Four posts hold a quadcopter's battery plate above its arms, and each also clamps an arm to the deck. The post stands on the arm's flat top. Measured from that face, the plate's underside is at 35 mm.

On the post's axis, an M3 screw comes up through a 3.2 mm hole in the arm and ends 4 mm above the face. Another comes down through the plate and ends 4 mm below its underside.

A hard landing pulls the lower screw with about 115 N. The battery adds 2.5 N per post, in any direction. Use is outdoors and dry, and every gram counts. At four per aircraft we need 2,000 a year.

A round post with a thread in each end is a plain lathe job, so I turn it from 5 mm aluminium 6061-T6 bar and anodise it. The length is the given 35 mm.

Each end is drilled 6 mm deep and threaded M3 for 5 mm, so a screw that enters 4 mm never bottoms. The wall round the thread is 1 mm. The 115 N pull is light work for 4 mm of M3 thread in this alloy.

Between the holes the post is solid and can be thinner. It narrows to 4 mm, starting 7 mm from each end, just past the drill's point. That saves about 0.4 g a post. At the waist, 2.5 N sideways gives 2.5 x 17.5 / 6.3 = 7 MPa.

CAD program (FreeCAD, mm):

```python
"""Post."""

import math
import FreeCAD as App
import Part
from FreeCAD import Vector

POST_L, POST_D, POST_WAIST, POST_END, POST_THREAD, POST_DRILLED = 35, 5, 4, 7, 5, 6


def section(points):
    """Half the section of a turned piece, as (radius, z)."""
    corners = [Vector(r, 0, z) for r, z in points]
    return Part.Face(Part.makePolygon(corners + corners[:1]))


def mirrored_ends(half, length):
    return half + [(r, length - z) for r, z in half[::-1]]


r, step = POST_D / 2, (POST_D - POST_WAIST) / 2
point = 1.25 / math.tan(math.radians(70))
half = [(0, POST_DRILLED + point), (1.25, POST_DRILLED), (1.25, POST_THREAD), (1.5, POST_THREAD), (1.5, 0.2), (1.7, 0), (r - 0.2, 0), (r, 0.2),
        (r, POST_END), (POST_WAIST / 2, POST_END + 2 * step)]
post = section(mirrored_ends(half, POST_L)).revolve(Vector(0, 0, 0), Vector(0, 0, 1), 360)

result = post
Part.show(result)
```
